Two identical bearings carry the swivelling thumb of a robot hand, one above and one below. That makes 200 a year.

Each sits in a 6 mm reamed hole in an aluminium arm at least 3.2 mm thick and guides a hardened shaft of 3.96 mm diameter. The shaft ends 3 mm deep in the lower arm, and its last 2 mm taper. Measured along the shaft from the arm's inner face, the thumb assembly begins at 3.1 mm, and the bearing must also hold it at that height: worm wheels on the thumb tolerate only 0.05 mm of shift each way. The lengths of the thumb's parts scatter, so the bearing must allow for a correction at assembly.

The lower bearing runs against a wheel with two 2.05 mm holes at 4.2 mm radius; stay inside them. Loads reach about 360 N across the shaft and 35 N along it, with slow quarter turns under grease.

Slow turning under grease suits a plain phosphor bronze bush, turned from bar. Once fitted, the upper bush bears on 5.6 mm of the shaft, and the lower one, where the shaft tapers, on 3.75 mm. There the pressure is 360 / (4 x 3.75) = 24 MPa, which bronze bears at this speed.

The seat is 3 mm long and 0.02 mm oversize for a press fit. A flange 8.5 mm across and 0.6 mm thick lands on the arm's inner face and sets the depth. From it a neck stands toward the thumb, with its end face 3.55 mm from the arm. That face is where the height is corrected: it is turned back to suit the thumb it is fitted with, to 3.05 mm for a thumb of nominal length, which leaves 0.05 mm of play. A bush made with that face at 3.05 mm has no metal to spare, and a thumb that comes out short then has more than 0.05 mm of play; so the neck is made 0.5 mm longer. Once the face is turned back, the bore is chamfered there again.

The neck is 5.6 mm across and so stays inside the wheel's two holes. The 4 mm bore runs through the whole length, which gives the shaft about twice the bearing length of the seat alone in the upper arm, and 3.75 mm instead of 1 mm in the lower. Chamfers at both ends of the bore let the shaft enter.

CAD program (FreeCAD, mm):

```python
"""Swivel bush."""

import FreeCAD as App
import Part
from FreeCAD import Vector

BUSH_TIGHT = -0.02
SHAFT = 4
SWIVEL_BUSH_D, SWIVEL_BUSH_LENGTH, SWIVEL_FLANGE, SWIVEL_FLANGE_D = 6, 3, 0.6, 8.5
BUSH_NECK = 2.4 + 0.5  # the 0.5 is to spare: the end face is turned back to suit the thumb
BUSH_NECK_D = 5.6


def turned(profile):
    """Revolves (r, z) corners about z."""
    points = [Vector(r, 0, z) for r, z in profile]
    face = Part.Face(Part.makePolygon(points + points[:1]))
    return face.revolve(Vector(0, 0, 0), Vector(0, 0, 1), 360)


def flanged(bore, seat, length, flange_d, flange):
    """Corners of a bush that is pressed toward -z until its flange lands on z = 0."""
    a, b = bore / 2, (seat - BUSH_TIGHT) / 2
    return [(a, 0.15 - length), (a + 0.15, -length), (b - 0.155, -length), (b, 0.3 - length), (b, 0), (flange_d / 2, 0), (flange_d / 2, flange), (a + 0.15, flange), (a, flange - 0.15)]


SWIVEL_BUSH = [*flanged(SHAFT, SWIVEL_BUSH_D, SWIVEL_BUSH_LENGTH, SWIVEL_FLANGE_D, SWIVEL_FLANGE)[:-2], (BUSH_NECK_D / 2, SWIVEL_FLANGE),
               (BUSH_NECK_D / 2, SWIVEL_FLANGE + BUSH_NECK + 0.05), (SHAFT / 2 + 0.3, SWIVEL_FLANGE + BUSH_NECK + 0.05), (SHAFT / 2, SWIVEL_FLANGE + BUSH_NECK - 0.25)]

result = turned(SWIVEL_BUSH)
Part.show(result)
```
